A belt's end must be fixed under a carriage and drawn tight there, with up to 703 N in the belt. Take the carriage plate's underside as height zero and x from the carriage's middle. The holder slides in a channel 41 mm wide, open at x = 47.5 mm, up to a rib whose face is at x = 11 mm and which has an M3 thread lengthwise, 4.4 mm down. Two M4 screws come through slots in the plate at y = ±16 mm, x = 30.5 to 36.5 mm. The back of the 20 mm belt lies 8 mm down. A toothed clamp presses it from below, with two ears 18 mm long and 38 mm across that reach up to 3 mm below the plate and take M3 screws at y = ±15 mm. The ears' inner corners toward the channel's mouth are rounded to 2.5 mm. An end bumper strikes between 3 mm above and 4.5 mm below zero. Adjustment of 2 mm or more is wanted; 800 a year.

The holder is a flat block of 6061-T6, 34 x 40.6 x 8 mm, milled from bar. It slides in the channel with 0.2 mm at each side, and its lower face backs the belt.

Two notches, 5 mm deep, receive the clamp's ears. The belt pulls the ears against the notches' end walls, so solid metal takes the 703 N and the small M3 screws only squeeze. Their countersunk heads lie flush in the 3 mm roof, because the block slides against the plate.

One long M3 screw through the middle draws the block toward the rib. At its starting place there are 2.5 mm of gap for that. Two M4 threads lie beyond the notches, in full thickness, for the locking screws.

The outer 4 mm form a nose that fills the channel's mouth and backs up the bumper. The tension screw's head is sunk into it. Once tightened, the nose sits back by the travel used.

CAD program (CadQuery, mm):

```python
"""Belt holder.

x runs toward the channel's mouth from a point 28.5 off the carriage's middle, z up from the holder's lower face, 8 below the plate.
CHANNEL_Z, HOLDER_Z and TENSION_Z are counted from a level 42 below the plate's underside.
"""

import cadquery as cq

CLEARANCE = {3: 3.4, 4: 4.5, 5: 5.5}
SUNK_HEAD_D = 6.72  # ISO 10642 M3
BELT_W = 20
CARRIAGE_L = 95
CHANNEL_Z = 42
LOCK_X = 36
LOCK_Y = 16
HOLDER_X, HOLDER_L, HOLDER_W, HOLDER_T = 28.5, 30, 40.6, 8
HOLDER_Z = CHANNEL_Z - HOLDER_T  # the holder can go 2.5 toward the rib and 0.5 outward; with a like holder at the belt's other end that makes 6, more than the belt's pitch of 5
HOLDER_NOSE = (CARRIAGE_L - HOLDER_L) / 2 - HOLDER_X  # fills the channel's mouth, so that the bumper is met over its whole height
TENSION_Z, TENSION_SINK_D = 37.6, 5.8
NOTCH_H, NOTCH_R = 5, 2.2
EAR_L = 18
EAR_SCREW_Y = 15
EAR_X = (EAR_L - HOLDER_L) / 2

# notches for the clamp's ears
notches = (
    cq.Workplane("XY")
    .pushPoints([(-HOLDER_L / 2, side * HOLDER_W / 2) for side in (-1, 1)])
    .rect(2 * EAR_L, HOLDER_W - BELT_W)
    .extrude(NOTCH_H)
    .edges("|Z")
    .fillet(NOTCH_R)
)

holder = (
    cq.Workplane("XY")
    .center(HOLDER_NOSE / 2, 0)
    .box(HOLDER_L + HOLDER_NOSE, HOLDER_W, HOLDER_T, centered=(True, True, False))
    .cut(notches)
    .faces(">Z")
    .workplane(origin=(0, 0, 0))
    .pushPoints([(EAR_X, side * EAR_SCREW_Y) for side in (-1, 1)])
    .cskHole(CLEARANCE[3], SUNK_HEAD_D, 90)
    .faces(">Z")
    .workplane(origin=(0, 0, 0))
    .pushPoints([(LOCK_X - HOLDER_X, side * LOCK_Y) for side in (-1, 1)])
    .hole(4)
    .faces(">X")
    .workplane(origin=(0, 0, TENSION_Z - HOLDER_Z))
    .cboreHole(CLEARANCE[3], TENSION_SINK_D, HOLDER_NOSE)
)

result = holder
```
